Fixed foot of a floor-standing robot arm in a dusty hall; 60 a year. Heights in mm from the floor, angles about the vertical turning axis.

- Floor: M20 anchors on a 560 circle at 0, 90, 180 and 270°; 8 mm dowel on it at 258°.
- Slewing ring: outer race 457.2 x 25.4, underside at 148.6. A clamp ring with 36 M4 on a 502 circle must grip even a race 0.25 under width.
- Reducer: seat at 95, body 115, flange 147, twelve M5 on 132.
- Servo: 137.5 from the axis at 135°, sliding ±3 to tension a belt below. The top of its 104 square flange is at 103; four M6, 84 apart. An M4 jack screw, 99 up, draws it outward from the access at 135°.
- Earth: M4 screw on bare metal, 22 beside the jack screw.
- Access at 62° and 135°, centred 74 up, under plates of 186 x 100, each with four M4 at 168 x 84.
- Coupler plate: top at 81, two M5, 68 apart, with a 44 mm cable hole between them, 136 from the axis at 88°.
- Floor plate: 520 across, 1 thick, let into the underside; eight M3 on a 504 circle.
- Gauge pin: 6 mm, comes down through the turret at radius 150, 45°, while the encoder is set.
- Stop pin: radius 185, 90°, foot at 96; 1.8 kN acts 32 higher. In a crash the pin bends at 9 kN and is then renewed; its seat must hold.
- Tilting moment 320 N m, about 700 N m at the shoulder drive's peak; drive torque 333 N m.

The foot is a closed drum with a floor inside it, which at 60 a year suits sand-cast A356, milled from both ends.

The flange reaches out in lobes only at the anchors. It is 8 mm thick at the rim and 21.5 at the drum. The drum is 500 across, with a wall of 5 at the foot that thickens upward with the core's draft.

A 6 mm dish carries the drive and thickens to 14 under the reducer. The servo hangs in a raised bay whose four posts end at 103, and is screwed from above. The stop pin has a boss on a rib, with a bore 24 deep, of which the bore's 0.5 chamfer and the pin's 1.5 lead-in leave 22 to bear. In a crash, with even pressure along both sides of the bore, only 2 × (√(43.5² + 11²) − 43.5) = 2.74 mm of this is left to take the push. It then bears 9000 / (18 × 2.74) = 182 N/mm². A356 yields at about 165 once it is heat-treated to T6, so the bore gives way and the seat misses its need. The bore must be 30 deep, in a boss that reaches 6 lower, and the pin 6 longer. Then 28 bear, 2 × (√(46.5² + 14²) − 46.5) = 4.12 mm take the push, and the pressure falls to 9000 / (18 × 4.12) = 121 N/mm².

At the top a band of 515 gives the M4 threads their metal. Tilting adds only 4 × 700 / (36 × 0.502) = 155 N to the worst screw. The rim ends 0.35 low, so the clamp ring still bears on a thin race. Each access window is 150 x 86 in a flat pad.

CAD program (build123d, mm):

```python
"""Base drum."""

import math
from collections import namedtuple
from build123d import *

DOWN = (Align.CENTER, Align.CENTER, Align.MAX)


def polar(r, angle, centre=(0, 0)):
    return centre[0] + r * math.cos(math.radians(angle)), centre[1] + r * math.sin(math.radians(angle))


def ring(pcd, count, start=0, centre=(0, 0)):
    return [polar(pcd / 2, start + 360 * k / count, centre) for k in range(count)]


def corners(length, width, centre=(0, 0)):
    return [(centre[0] + i * length / 2, centre[1] + j * width / 2) for i, j in ((1, 1), (-1, 1), (-1, -1), (1, -1))]


def lean(height, degrees=1.5):
    """How far a drafted wall leans over its height."""
    return height * math.tan(math.radians(degrees))


BASE_TURN = -15  # the anchor lobes against the arm
Thread = namedtuple("Thread", "pitch clear head key sink")  # ISO 4762 heads, ISO 273 holes, counterbores
M = {2.5: Thread(0.45, 2.9, 4.5, 2, 5), 3: Thread(0.5, 3.4, 5.5, 2.5, 6), 4: Thread(0.7, 4.5, 7, 3, 7.5), 5: Thread(0.8, 5.5, 8.5, 4, 9.5),
     6: Thread(1, 6.6, 10, 5, 11), 8: Thread(1.25, 9, 13, 6, 15), 10: Thread(1.5, 11, 16, 8, 22), 12: Thread(1.75, 13.5, 18, 10, 20), 16: Thread(2, 17.5, 24, 14, 26)}
LEAD_IN = 0.5
SLEW_PLAY = 0.06
GAUGE_D = 6  # H7 holes that line up across J1 to J4 at zero, and take a gauge pin while the encoders are set
STOCK = 3  # left on cast faces that are machined
BLEND = 2.5  # fillet at the root of a cast boss
CLAMP_HOLE = 6.8
HUB_WEB = 10  # what the output screws pass through
Reducer = namedtuple("Reducer", "size ratio rated od flange pcd n m body depth out_z in_z bore shaft out_d out_pcd out_n out_m in_d in_pcd in_m pin pin_pcd back_pcd grams")
R32 = Reducer(32, 100, 137, 147, 11, 132, 12, 5, 115, 32.5, 25, -39.5, 36, 44, 97, 72, 12, 5, 54, 45, 4, 6, 72, 90, (3060, 900, 420))
Bearing = namedtuple("Bearing", "code bore od width")
B6002 = Bearing("6002", 15, 32, 9)
B6003 = Bearing("6003", 17, 35, 10)
SLEW = Bearing("JG160XP0", 406.4, 457.2, 25.4)  # four-point thin section ring, 16 x 18 x 1 inch, sealed on both sides and greased for life
Stator = namedtuple("Stator", "od stack length gap_d bore rim")
Brake = namedtuple("Brake", "od length pcd m bore hub")
Key = namedtuple("Key", "width length in_shaft in_hub")  # DIN 6885 A
Belt = namedtuple("Belt", "pitch width land back groove groove_depth tip_round tooth tooth_h")  # HTD: the pulley's groove, then the belt's tooth
HTD5 = Belt(5, 15, 0.57, 1.17, 3.1, 2.16, 0.48, 2.98, 2.06)
MotorPulley = namedtuple("MotorPulley", "belt teeth face flange_d flange hub_d hub")
Servo = namedtuple("Servo", "name stator od front rear shield m shaft_d shaft_end key brake brake_key pulley socket leads earth")
BIG = Servo("Large", Stator(85, 23, 34, 63, 51, 2.2), 100, B6003, B6002, 8, 4, 15, -81, Key(5, 20, 3, 2.3),
            Brake(71, 19, 64, 3, 12, 20), Key(4, 10, 2.5, 1.8), MotorPulley(HTD5, 40, 17, 70, 1.5, 40, 8), (-4, 44), (130, 140, 150, 250), (41.5, 0))
BIG_BOLTS = 84
SLIDE = 3
BAY = (113, 110)
BAY_WALL = 5
BAY_ROOF = 10
BAY_TOP = 18
BAY_WINDOW = 66
BAY_EYE = 94
BAY_SEAT = 17
JACK_SEAT = 213
JACK_PAD = (12, 48, 22)
DRUM_EARTH = (-22, 0)
CAM_D = 25


def pitch_r(belt, teeth):
    return teeth * belt.pitch / (2 * math.pi)


def belt_centres(belt, n1, n2, length):
    free = length - (n1 + n2) * belt.pitch / 2
    return (free + math.sqrt(free ** 2 - 8 * (pitch_r(belt, n1) - pitch_r(belt, n2)) ** 2)) / 4


def belt_plane(s):
    """Height of the belt's middle on the servo, whose pulley has its hub outward."""
    return s.shaft_end + s.pulley.flange + s.pulley.face / 2 + s.pulley.hub * (s is BIG)


Stage = namedtuple("Stage", "reducer servo teeth length plane hub_d recess_d web link_web")
STAGE32 = Stage(R32, BIG, 40, 475, belt_plane(BIG), 58, 54, 6, HUB_WEB)


def centres(stage):
    p = stage.servo.pulley
    return belt_centres(p.belt, stage.teeth, p.teeth, stage.length)


J1_BREAK_SCREWS = [(-34, 0), (34, 0)]
FLANGE_R, FLANGE_RIM, FLANGE_ROOT = 312, 8, 21.5
SCALLOP_IN, SCALLOP_R, LOBE_CORNER, FLANGE_EDGE = 266, 650, 30, 3
ANCHORS, ANCHOR_D, ANCHOR_SINK, ANCHOR_SEAT = ring(560, 4), 22, 42, 8  # M20 anchors
FLOOR_DOWEL, FLOOR_DOWEL_D = polar(280, 258), 8
DRUM_R, DRUM_H, DRUM_FILLET = 250, 166, 5
DRUM_IN = 245
BAND_R, BAND_Z, BAND_EDGE = 257.5, 153, 1.5
CLAMP_SCREWS = ring(502, 36, 5)
CLAMP_TAP = 7.5
SLEW_Z, SLEW_SHOULDER = 148.6, 222
SLEW_SEAT = SLEW.od + SLEW_PLAY
RACE_NIP = 0.35  # the drum ends this much short, so that the clamp ring bears even on a race 0.25 under width
DRUM_END = DRUM_H - RACE_NIP
J1_Z, DISH_R, DISH_T, PAD, BOSS_Z = 95, 200, 6, 2, 81  # the dish that carries the J1 drive
J1_MOTOR_WAY, PORT_WAY = 135, 62  # a service hatch faces the motor, and the connectors lie beside it
FLOOR_R = 260
FLOOR_RECESS = 3
FLOOR_SCREWS = ring(504, 8, 22.5)
FLOOR_TAP = 9
PORT_FACE = 253
PORT_Z = 74
PORT_PAD = (186, 100)
PORT_WINDOW = (150, 86)
PORT_SCREWS, PORT_TAP, PORT_WEB = corners(168, 84), 9, 160  # a web joins each pad to the flange
DISH_HOLE_AT = (92, -100)
DISH_HOLE_D = 44
FEEDER_PAD = polar(72, J1_MOTOR_WAY + 180)  # where the casting's sprue stands
DISH_CLAMPS = ring(370, 6, 45)
J1_STOP_R, J1_STOP_WAY, J1_STOP_Z, J1_STOP_BOSS, J1_STOP_RIB = 185, 90, 96, (30, 68), (80, 12, 76)  # the boss's size and foot; the rib's length, width and foot
CRASH_SEAT = (18, 24)
KNOCK_OUT = 8
J1_GAUGE, J1_GAUGE_Z, GAUGE_DEPTH = (150, 30), 112, 10  # radius and way in the turret, and the top of its post in the drum


def turned(*profile, mode=Mode.ADD):
    """Revolves a profile of (radius, height) about z."""
    with BuildSketch(Plane.XZ) as section:
        Polygon(*profile, align=None)
    revolve(section.sketch, axis=Axis.Z, mode=mode)


def on(points, z, way=-1):
    """Places at height z whose own -z points into the material: down, or up if way is 1."""
    return Locations(*[Location((x, y, z), (180 if way > 0 else 0, 0, 0)) for x, y in points])


def drilled(points, z, d, depth, way=-1):
    with on(points, z, way):
        Cylinder(d / 2, depth, align=DOWN, mode=Mode.SUBTRACT)


def tapped(points, z, m, depth, way=-1):
    """Blind threads; the tap drill goes two pitches deeper."""
    drilled(points, z, m, depth, way)
    drilled(points, z, m - M[m].pitch, depth + 2 * M[m].pitch, way)


def mouth(centre, z, d, way=-1):
    """Lead-in chamfer of a bore."""
    with on([centre], z, way):
        Cone(d / 2 - 0.2, d / 2 + LEAD_IN, LEAD_IN + 0.2, align=DOWN, mode=Mode.SUBTRACT)


def bosses(points, z_root, z_top, d, mode=Mode.ADD):
    """Drafted cast bosses, d across at the top."""
    height = abs(z_top - z_root)
    with on(points, z_top, -1 if z_top > z_root else 1):
        Cone(d / 2 + lean(height), d / 2, height, align=DOWN, mode=mode)


def posts(points, z_face, z_top, d, mode=Mode.ADD):
    """Drafted cast bosses that blend into the face that they stand on."""
    height = abs(z_top - z_face)
    root = d / 2 + lean(height)
    with BuildPart(mode=Mode.PRIVATE) as post:
        with BuildSketch(Plane.XZ) as section:
            Polygon((0, 0), (d / 2, 0), (root, -height), (root + BLEND + 0.3, -height), (root + BLEND + 0.3, -height - 1), (0, -height - 1), align=None)
            fillet(section.vertices().sort_by_distance((root, -height))[0], BLEND)
        revolve(axis=Axis.Z)
    with on(points, z_top, -1 if z_top > z_face else 1):
        add(post.part, mode=mode)


def cross_rib(centre, angle, length, width, z_face, z_top, mode=Mode.ADD):
    """A drafted cast rib with round ends, blended into the face that it stands on."""
    height = abs(z_top - z_face)
    root = width + 2 * lean(height)
    with BuildPart(mode=Mode.PRIVATE) as rib:
        slab(sketch_of(SlotCenterToCenter, length, root), -height, 0, 1.5)
        slab(sketch_of(SlotCenterToCenter, length, root + 2 * BLEND + 0.6), -height - 1, -height)
        fillet(rib.faces().filter_by(Plane.XY).sort_by(Axis.Z)[1].inner_wires()[0].edges(), BLEND)
    with on([centre], z_top, -1 if z_top > z_face else 1):
        add(rib.part, rotation=(0, 0, angle), mode=mode)


def swung(points, angle, centre=(0, 0)):
    """Points given along a belt's direction, turned into their piece."""
    return [polar(math.hypot(x, y), angle + math.degrees(math.atan2(y, x)), centre) for x, y in points]


def slab(sketch, z0, z1, taper=0, mode=Mode.ADD):
    """A sketch extruded from z0 to z1; with a taper it narrows toward z1."""
    solid = extrude(sketch, amount=abs(z1 - z0), dir=(0, 0, 1), taper=taper, mode=Mode.PRIVATE)
    add(Pos(0, 0, z0) * (solid if z1 > z0 else solid.mirror(Plane.XY)), mode=mode)


def rounded_box(size, radius, centre=(0, 0), angle=0):
    return Pos(*centre) * Rot(0, 0, angle) * sketch_of(RectangleRounded, size[0], size[1], radius)


def sketch_of(shape, *sizes):
    with BuildSketch(mode=Mode.PRIVATE) as sketch:
        shape(*sizes)
    return sketch.sketch


BAY_CAM = (centres(STAGE32) - (BIG.od + CAM_D) / 2, 0)  # for a tension cam, which this drum does without: a jack screw draws its servo


def stage_holes(stage, cam, angle, centre=(0, 0)):
    """Where a large servo's centre, its four bolts and its tension cam lie."""
    motor = (centres(stage), 0)
    return swung([motor], angle, centre)[0], swung(corners(BIG_BOLTS, BIG_BOLTS, motor), angle, centre), swung([cam], angle, centre)[0]


def bay_outside():
    """A servo's bay as one drafted block, which runs into the reducer's pad."""
    with BuildPart() as bay:
        slab(rounded_box((BAY[0] + 3 * BAY_WALL + 1, BAY[1] + 2 * BAY_WALL + 1), 14, (centres(STAGE32) - BAY_WALL / 2, 0)), -PAD - 1, BAY_TOP, 1.5)
    return bay.part


def bay_hollow(stock=0):
    """The room for the shield, less the four posts that it is screwed to, and the window for brake and socket."""
    motor = (centres(STAGE32), 0)
    with BuildPart() as hollow:
        slab(rounded_box(BAY, 9, motor), -BAY_TOP, BAY_ROOF)
        bosses(corners(BIG_BOLTS, BIG_BOLTS, motor), BAY_ROOF + 1, BIG.shield - stock, 16, Mode.SUBTRACT)
        slab(rounded_box((BAY_WINDOW, BAY[1]), 9, motor), BAY_ROOF, BAY_TOP)
        slab(Pos(*motor) * sketch_of(SlotCenterToCenter, 2 * SLIDE, BAY_EYE), BAY_ROOF, BAY_TOP)
    return hollow.part


def flange_bolts(r, centre=(0, 0), angle=0):
    return ring(r.pcd, r.n, angle, centre)


J1_MOTOR, J1_MOTOR_BOLTS = stage_holes(STAGE32, BAY_CAM, J1_MOTOR_WAY)[:2]
J1_BAY, J1_STOP = Location((0, 0, J1_Z), J1_MOTOR_WAY), polar(J1_STOP_R, J1_STOP_WAY)
PORT, HATCH = (Plane(origin=(*polar(PORT_FACE, way), PORT_Z), x_dir=(*polar(1, way + 90), 0), z_dir=(*polar(1, way), 0)) for way in (PORT_WAY, J1_MOTOR_WAY))
JACK = HATCH.offset(JACK_SEAT - PORT_FACE).shift_origin((*polar(JACK_SEAT, J1_MOTOR_WAY), J1_Z + BIG.shield / 2))
DISH_HOLE = swung([DISH_HOLE_AT], J1_MOTOR_WAY)[0]
DISH_POSTS = swung(J1_BREAK_SCREWS, J1_MOTOR_WAY, DISH_HOLE)  # for the coupler plate
DISH_GAUGE = polar(J1_GAUGE[0], J1_GAUGE[1] - BASE_TURN)


def base_outside(stock=0):
    """Flange, drum and band as one solid, with the pads for connector plate and service lid."""
    rim = [(BAND_R, DRUM_END + stock)] if stock else [(BAND_R, DRUM_END - BAND_EDGE), (BAND_R - BAND_EDGE, DRUM_END)]
    with BuildSketch() as lobes:
        Circle(FLANGE_R + lean(stock))
        with PolarLocations(SCALLOP_IN + SCALLOP_R, 4, 45):
            Circle(SCALLOP_R - lean(stock), mode=Mode.SUBTRACT)
        fillet(lobes.vertices(), LOBE_CORNER + lean(stock))
    with BuildPart() as base:
        with BuildSketch(Plane.XZ) as section:
            Polygon((0, -stock), (FLANGE_R + 1, -stock), (FLANGE_R + 1, FLANGE_RIM), (DRUM_R, FLANGE_ROOT), (DRUM_R, BAND_Z), (BAND_R, BAND_Z), *rim, (0, DRUM_END + stock), align=None)
            fillet([v for v in section.vertices() if abs(v.Y - FLANGE_ROOT) < 0.1], DRUM_FILLET)
        revolve(axis=Axis.Z)
        slab(lobes.sketch, -stock, DRUM_H + STOCK, 1.5, Mode.INTERSECT)
        fillet([edge for edge in base.edges() if all((edge @ t).Z > 1 and math.hypot((edge @ t).X, (edge @ t).Y) > BAND_R + 1 for t in (0, 1))], FLANGE_EDGE)
        for plane in (PORT, HATCH):
            with BuildSketch(plane):
                RectangleRounded(*PORT_PAD, 8)
                Rectangle(PORT_WEB, PORT_Z - FLANGE_RIM, align=(Align.CENTER, Align.MAX))
            extrude(amount=-24)
    return base.part


def base_rooms(stock=0):
    """The hollows under and over the dish, less pads and bosses, and the two windows; stock is left on the faces that are machined."""
    dish, slot_top = J1_Z - PAD, SLEW_Z - 6
    with BuildPart() as under:
        with BuildSketch(Plane.XZ) as section:
            Polygon((0, -10), (DRUM_IN + lean(10, 1.2), -10), (DRUM_IN - lean(slot_top, 1.2), slot_top), (SLEW_SHOULDER + 7, slot_top), (DISH_R + 4, dish - DISH_T), (0, dish - DISH_T), align=None)
            fillet([v for v in section.vertices() if v.X > 1 and v.Y > 0], 5)
        revolve(axis=Axis.Z)
        posts([(0, 0)], dish - DISH_T, BOSS_Z, R32.od + 2, Mode.SUBTRACT)
        with Locations(J1_BAY), Locations((JACK_SEAT, DRUM_EARTH[0] / 2 - 3, -PAD - DISH_T)):
            Box(*JACK_PAD, align=(Align.MAX, Align.CENTER, Align.MIN), mode=Mode.SUBTRACT)
        posts(DISH_POSTS, dish - DISH_T, BOSS_Z - stock, 12, Mode.SUBTRACT)
        cross_rib(J1_STOP, J1_STOP_WAY + 90, *J1_STOP_RIB[:2], dish - DISH_T, J1_STOP_RIB[2], Mode.SUBTRACT)
        bosses([J1_STOP], dish - 1, J1_STOP_BOSS[1], J1_STOP_BOSS[0], Mode.SUBTRACT)
        with Locations(J1_BAY):
            add(bay_hollow(stock))
    with BuildPart() as above:
        turned((0, dish), (DISH_R, dish), (SLEW_SHOULDER - 0.3, SLEW_Z - 9), (SLEW_SHOULDER, SLEW_Z + stock), (SLEW_SEAT / 2 - stock - lean(20) * bool(stock), SLEW_Z + stock),
               (SLEW_SEAT / 2 - stock, DRUM_H + 10), (0, DRUM_H + 10))
        bosses([(0, 0)], dish - 1, J1_Z + stock, R32.od - 1, Mode.SUBTRACT)
        bosses([FEEDER_PAD], dish - 1, J1_Z + stock, 34, Mode.SUBTRACT)
        with Locations(J1_BAY):
            add(bay_outside(), mode=Mode.SUBTRACT)
        bosses([J1_STOP], dish - 1, J1_STOP_Z + stock, J1_STOP_BOSS[0] - 2, Mode.SUBTRACT)
        posts([DISH_GAUGE], dish, J1_GAUGE_Z, 14, Mode.SUBTRACT)
    windows = [extrude(plane.offset(1) * rounded_box(PORT_WINDOW, 10), -30, mode=Mode.PRIVATE) for plane in (PORT, HATCH)]
    return [under.part, above.part, *windows]


with BuildPart() as base:
    add(base_outside())
    add(base_rooms(), mode=Mode.SUBTRACT)
    mouth((0, 0), DRUM_END, SLEW_SEAT)
    drilled([(0, 0)], 0, 2 * FLOOR_R + 1, FLOOR_RECESS, 1)
    tapped(FLOOR_SCREWS, FLOOR_RECESS, 3, FLOOR_TAP, 1)
    drilled(ANCHORS, 0, ANCHOR_D, FLANGE_ROOT, 1)
    drilled(ANCHORS, ANCHOR_SEAT, ANCHOR_SINK, FLANGE_ROOT, 1)
    drilled([FLOOR_DOWEL], 0, FLOOR_DOWEL_D, FLANGE_ROOT, 1)
    tapped(CLAMP_SCREWS, DRUM_END, 4, CLAMP_TAP)
    drilled([(0, 0)], J1_Z, R32.od + 2, BAY_TOP, 1)
    drilled([(0, 0)], J1_Z, R32.body, J1_Z - BOSS_Z)
    mouth((0, 0), J1_Z, R32.body)
    drilled([DISH_HOLE], J1_Z, DISH_HOLE_D, J1_Z - BOSS_Z)
    drilled(DISH_CLAMPS, J1_Z, CLAMP_HOLE, J1_Z - BOSS_Z)
    drilled(flange_bolts(R32, angle=J1_MOTOR_WAY) + DISH_POSTS, J1_Z, 5, J1_Z - BOSS_Z)
    drilled(J1_MOTOR_BOLTS, J1_Z, M[6].clear, BAY_TOP, 1)
    drilled(J1_MOTOR_BOLTS, J1_Z + BAY_SEAT, M[6].sink + 2, BAY_TOP, 1)
    with Locations(JACK):
        drilled([(0, 0)], 0, M[4].clear, JACK_SEAT - centres(STAGE32) - BAY[0] / 2)
        tapped([DRUM_EARTH], 0, 4, PORT_TAP)
    drilled([J1_STOP], J1_STOP_Z, *CRASH_SEAT)
    drilled([J1_STOP], J1_STOP_Z, KNOCK_OUT, J1_STOP_Z - J1_STOP_BOSS[1])
    mouth(J1_STOP, J1_STOP_Z, CRASH_SEAT[0])
    drilled([DISH_GAUGE], J1_GAUGE_Z, GAUGE_D, GAUGE_DEPTH)
    with Locations(PORT, HATCH):
        tapped(PORT_SCREWS, 0, 4, PORT_TAP)

result = base.part
```
